A robot's wrist pitches by ±92° on two trunnions, and the cables enter the wrist through this one. Measured outward from the outer face of the 8 mm aluminium bridge that carries it, a bearing of 30 × 47 × 9 mm sits from 2 to 11 mm and is lightly preloaded toward the bridge, and a small arm that steers the cables is clamped on from 26 to 35 mm, with a bore that can follow this part. A cable bundle 6 mm thick has to pass along the axis with room to move. The bearing carries up to 0.5 kN, and one is needed for each of 12 robots a year.

The cables set the bore and the bearing sets the outside. A 22 mm bore leaves a 6 mm bundle free to move, and still leaves 4 mm of wall under the 30 mm bearing journal.

The tail is 32.04 mm across and presses into a 32 mm bore over 7.8 mm of the bridge's thickness. A 36 mm collar, 2 mm thick, stops the press fit on one side and backs the bearing's inner ring on the other, so it takes the preload. Beyond the bearing the diameter drops to 28 mm, so that the bearing slides over freely and the steering arm has its own seat up to 35 mm. The journal's outer end, 11 mm from the bridge, has a 0.5 mm chamfer, because on a sharp edge there the harder bearing ring could catch and shave the journal as it is pressed on.

It is turned from 42CrMo4 bar. The load bends it with 0.5 × 6.5 = 3.3 N·m, under 2 MPa at the journal, so strength is no concern.

CAD program (build123d, mm):

```python
"""Cable trunnion."""

import math
from build123d import *

TIGHT = 0.01
SLIP = 0.03
LEAD_IN = 0.5
TOOL_Y = 13
LOOM_ARM_Y = (84, 93)
TRUNNION_NECK = 28
WRIST_Y = 45


def outline(*points):
    """A polygon; a third number rounds that corner."""
    with BuildSketch(mode=Mode.PRIVATE) as sketch:
        flat = [p[:2] for p in points]
        Polygon(*(flat if turning(flat) > 0 else flat[::-1]), align=None)
        for u, v, radius in (p for p in points if len(p) == 3 and p[2]):
            fillet(sketch.vertices().sort_by_distance((u, v, 0))[0], radius)
    return sketch.sketch


def turning(points):
    return sum(a[0] * b[1] - a[1] * b[0] for a, b in zip(points, [*points[1:], points[0]]))


def spun(profile, edge=0):
    """The solid of a (diameter, z) profile about z, its square outside corners chamfered, but for those beside a step of 2.4 edges or less."""
    points = [Vector(d / 2, z) for d, z in profile]
    sense, broken = math.copysign(1, turning(profile)), []
    for before, here, after in zip([points[-1], *points], points, [*points[1:], points[0]]):
        a, b = here - before, after - here
        square = a.normalized().cross(b.normalized()).Z * sense > 0.99
        if edge and here.X and square and min(a.length, b.length) > 2.4 * edge:
            broken += [here - a.normalized() * edge, here + b.normalized() * edge]
        else:
            broken.append(here)
    return revolve(Plane.XZ * outline(*((p.X, p.Y) for p in broken)), Axis.Z, mode=Mode.PRIVATE)


def turn(*profile, edge=LEAD_IN, at=Location()):
    add(at * spun(profile, edge))


def steps(start, *sizes):
    """Profile points from a z and (diameter, z at which it ends) in turn."""
    starts = [start, *(z for _, z in sizes)]
    return [point for (d, end), begin in zip(sizes, starts) for point in ((d, begin), (d, end))]


def stepped(start, outside, inside=None, edge=LEAD_IN, at=Location()):
    """A turned body from the steps of its outside and of its bore."""
    turn(*steps(start, *outside), *steps(start, *(inside or [(0, outside[-1][1])]))[::-1], edge=edge, at=at)


end = LOOM_ARM_Y[1] - TOOL_Y - WRIST_Y
with BuildPart() as trunnion:
    stepped(-7.8, [(32.04, 0), (36, 2), (30 + TIGHT, 11), (TRUNNION_NECK - SLIP, end)], [(22, end)])
    chamfer(trunnion.edges().sort_by_distance((0, 15, 11))[0], LEAD_IN)  # leads the bearing on; the step here is too low for spun to chamfer

result = trunnion.part
```
